The steering angle of a driverless truck is read by a multi-turn sensor, which needs a small gear on its 6 mm shaft. It meshes with the steering's ring gear: module 1, 110 teeth, 20 degree pressure angle, teeth thinned by 0.1 mm. The shaft is 70 mm from the ring gear's centre.

Heights are from the plate below. The ring gear's teeth lie at 2 to 10 mm, the shaft reaches down to 2, and the sensor's bracket begins at 25. A fixed friction collar round the ring gear's hub, 59 mm in outside radius, lies from 10 to 20.

The steering turns 105 degrees each way. The only load is the sensor's own friction. Play between the gears should stay under half a degree of steering, and the gear must come off the shaft for service. One a truck, 300 a year, indoors with some dust.

Module 1 and a 70 mm centre distance leave 140 teeth for the pair, so this gear has 30. It turns 3.67 times as far as the steering, up to 385 degrees each way, which the multi-turn sensor can follow.

The load is tiny, so free-cutting steel serves: turned, reamed to 6 mm and hobbed.

The collar sets the shape. It comes within 11 mm of the shaft's axis, and the teeth reach out 16 mm, so they must pass beneath it. They are 6 mm wide and end 2 mm under the collar. Above them the hub is 16 mm in diameter, which leaves 3 mm beside the collar.

An M3 set screw in the middle of the hub's free 8 mm grips the shaft and lets the gear come off. The teeth are thinned by 0.1 mm; with the ring gear's 0.1 that is 0.2 mm at 55 mm radius, or 0.2 degrees.

CAD program (FreeCAD, mm):

```python
"""Pinion. z is measured from the ground; the top of the plate below is at z = 194."""

import FreeCAD as App
import Part
from FreeCAD import Vector
from math import atan2, cos, degrees, radians, sin

SIDES = (-1, 1)  # left, right
MODULE = 1
PINION_TEETH = 30
TEETH_Z = 196
BACKLASH = 0.1
PINION_W, PINION_HUB, PINION_TOP = 6, 16, 210
SENSOR_SHAFT = 6
X = Vector(1, 0, 0)
Z = Vector(0, 0, 1)


def polar(r, angle):
    return Vector(r * cos(radians(angle)), r * sin(radians(angle)), 0)


def involute(teeth, hobbed):
    """A spur gear's outline, 20 degree pressure angle, with a tooth on +x; or that of its blank."""
    pitch = MODULE * teeth / 2
    base, root, tip = pitch * cos(radians(20)), pitch - 1.25 * MODULE, pitch + MODULE

    def unrolled(r):
        t = (max(r / base, 1) ** 2 - 1) ** 0.5
        return degrees(t - atan2(t, 1))

    def half(r):
        return 90 / teeth - degrees(BACKLASH / 2 / pitch) + unrolled(pitch) - unrolled(r)

    flank = (root, pitch - MODULE / 2, pitch + MODULE / 4, tip)
    if hobbed:
        points = [polar(r, k * 360 / teeth + s * half(r)) for k in range(teeth) for s in SIDES for r in flank[::-s]]
        outline = Part.makePolygon(points + points[:1])
    else:
        outline = Part.Wire(Part.makeCircle(tip))
    return Part.Face(outline)


PINION_SCREW = Vector(0, 0, (TEETH_Z + PINION_W + PINION_TOP) / 2)
hobbed = True

bottom = Vector(0, 0, TEETH_Z)
pinion = involute(PINION_TEETH, hobbed).translated(bottom).extrude(Z * PINION_W)
hub = Part.makeCylinder(PINION_HUB / 2, PINION_TOP - TEETH_Z, bottom)
pinion = pinion.fuse(hub).removeSplitter()
pinion = pinion.cut(Part.makeCylinder(SENSOR_SHAFT / 2, PINION_TOP - TEETH_Z, bottom))
pinion = pinion.cut(Part.makeCylinder(3 / 2, PINION_HUB, PINION_SCREW, X))

result = pinion
Part.show(result)
```
